The upper left side of a cargo drone's rear hull is still open. It needs a wall that follows the frame, edges the load tray and holds the fender.

- Plan of the frame's outside, from the front axle and the centreline: (682, 97) to (826, 298), then straight to (2218, 298). A tail panel covers the rear end up to 572 mm; above that, the 2 mm side of a tail tray butts against it, flush.
- Lower edge 402 mm above the ground.
- From the nose to 1,100 mm, a separate raised edge stands on the wall at 550 mm. Behind that, the wall reaches the top of a 20 mm rim tube at 700 mm.
- Behind 1,100 mm, the tray's steel ledge meets it inside at 564 to 568 mm.
- Someone leaning on the fender puts 800 N 220 mm out. A bracket passes this in at 686 and 566 mm.
- Outdoors, painted; 20 a year.

I make the slanting cheek and the long side from one 2 mm mild steel sheet with a single bend of about 54 degrees. Two sheets would put a weld on the corner that meets the brushwood first.

The sheet stands 0.15 mm off the frame, so it can be offered up to a welded frame without a fight. Only at the bend would its 2 mm inside radius foul the frame's sharp corner, by 0.08 mm. So a relief 10 mm wide runs across the bend, from the lower edge up to 415 mm. The frame's tubes reach 416 mm, but their top edge is rounded from 411.5 mm up: at the top of the relief their faces have already drawn back by 1.7 mm, so the bend clears them from there on, and there is still steel behind the whole opening. The weld to the frame runs round the relief and closes it, so only the lowest 13 mm of the wall's corner has a weld.

The sheet is 148 mm high at the front, where the separate edge stands on it, and steps up to 298 mm behind 1,100 mm. The laser cuts that step and the relief in the flat blank.

Leaning on the fender gives 800 x 0.22 = 176 N m. Over the bracket's 120 mm that is 1.5 kN in at one end and out at the other. Both points fall beside steel, the rim tube above and the tray ledge below. The rim tube alone couldn't hold the pull: over a span of 1.2 m it would see 1,500 x 1,200 / 4 = 450,000 N mm, which is over 700 MPa in a 20 x 20 x 1.5 mm tube. But the fender's flat top, 2 mm steel and 220 mm wide, is welded along the wall at that height and takes the pull in its own plane, at 450,000 / (2 x 220 x 220 / 6) = 28 MPa. So thin sheet will do, once the fender is welded on.

The model, in build123d, has the wall alone, with its relief; the tail panel and tray, and the welded fender aren't in it yet:

```python
"""Left wall. Cheek and side of the upper hull; the coaming stands on its low front part."""

import math
from build123d import *

SKIN = 2
TRAY = 3
SHELF_T = 4
LUG = 6
BEND_R = {SKIN: 2, TRAY: 3, SHELF_T: 4, LUG: 8}
FIT_UP = 0.15  # between a frame and the skin that is welded round it
FRAME_HALF = 298
TUB_TOP, SEAM = 397, 5
REAR_NOSE, REAR_TAIL, NOSE_HALF = 682, 2218, 97
REAR_PLAN = [(REAR_NOSE, -NOSE_HALF), (826, -FRAME_HALF), (REAR_TAIL, -FRAME_HALF)]
WAIST = 550
RIM_TOP = 700
RIM_STEP_X = 1100
RELIEF_W, RELIEF_TOP = 10, 415  # across the bend, whose inside radius would foul the frame's sharp corner


def heading(a, b):
    return math.degrees(math.atan2(b[1] - a[1], b[0] - a[0]))


def polar(radius, angle, about=(0, 0)):
    return about[0] + radius * math.cos(math.radians(angle)), about[1] + radius * math.sin(math.radians(angle))


def turn(a, b, c):
    """Degrees by which a path turns left at b."""
    return (heading(b, c) - heading(a, b) + 180) % 360 - 180


def shifted(path, gap):
    """The path moved to its left by gap."""
    corners = [polar(gap / math.cos(math.radians(turn(a, b, c) / 2)), heading(a, b) + turn(a, b, c) / 2 + 90, b)
               for a, b, c in zip(path, path[1:], path[2:])]
    return [polar(gap, heading(*path[:2]) + 90, path[0]), *corners, polar(gap, heading(*path[-2:]) + 90, path[-1])]


def other_side(half):
    return [(x, -y) for x, y in reversed(half)]


def inset(plan, gap):
    """The left half of a body's plan, moved inward all round."""
    return shifted([other_side(plan)[-1], *plan, other_side(plan)[0]], gap)[1:-1]


REAR_SKIN = inset(REAR_PLAN, -FIT_UP)


def strip(path, t, plane=Plane.XY, radii=None):
    """The section of a folded sheet whose metal lies to the right of the path. radii: inside each bend."""
    back = shifted(path, -t)
    with BuildSketch(plane) as section:
        Polygon(*back, *reversed(path))
        for k, radius in enumerate(radii or [BEND_R[t]] * (len(path) - 2), 1):
            left = turn(*path[k - 1:k + 2]) > 0
            for corner, r in ((path[k], radius + t * (not left)), (back[k], radius + t * left)):
                fillet(section.vertices().sort_by_distance((*corner, 0))[0], r)
    return section.sketch


UPPER_LOW = TUB_TOP + SEAM
BEND = REAR_SKIN[1]
RELIEF = [polar(RELIEF_W / 2, heading(BEND, REAR_SKIN[0]), BEND), BEND, polar(RELIEF_W / 2, heading(BEND, REAR_SKIN[2]), BEND)]

with BuildPart() as piece:
    extrude(strip(REAR_SKIN, SKIN, Plane.XY.offset(UPPER_LOW)), amount=RIM_TOP - UPPER_LOW, dir=(0, 0, 1))
    with Locations((RIM_STEP_X, 0, WAIST)):
        Box(RIM_STEP_X, 4 * FRAME_HALF, RIM_TOP, align=(Align.MAX, Align.CENTER, Align.MIN), mode=Mode.SUBTRACT)
    with BuildSketch():
        Polygon(*shifted(RELIEF, -2 * SKIN), *reversed(shifted(RELIEF, SKIN)))
    extrude(amount=RELIEF_TOP, dir=(0, 0, 1), mode=Mode.SUBTRACT)

result = piece.part
```
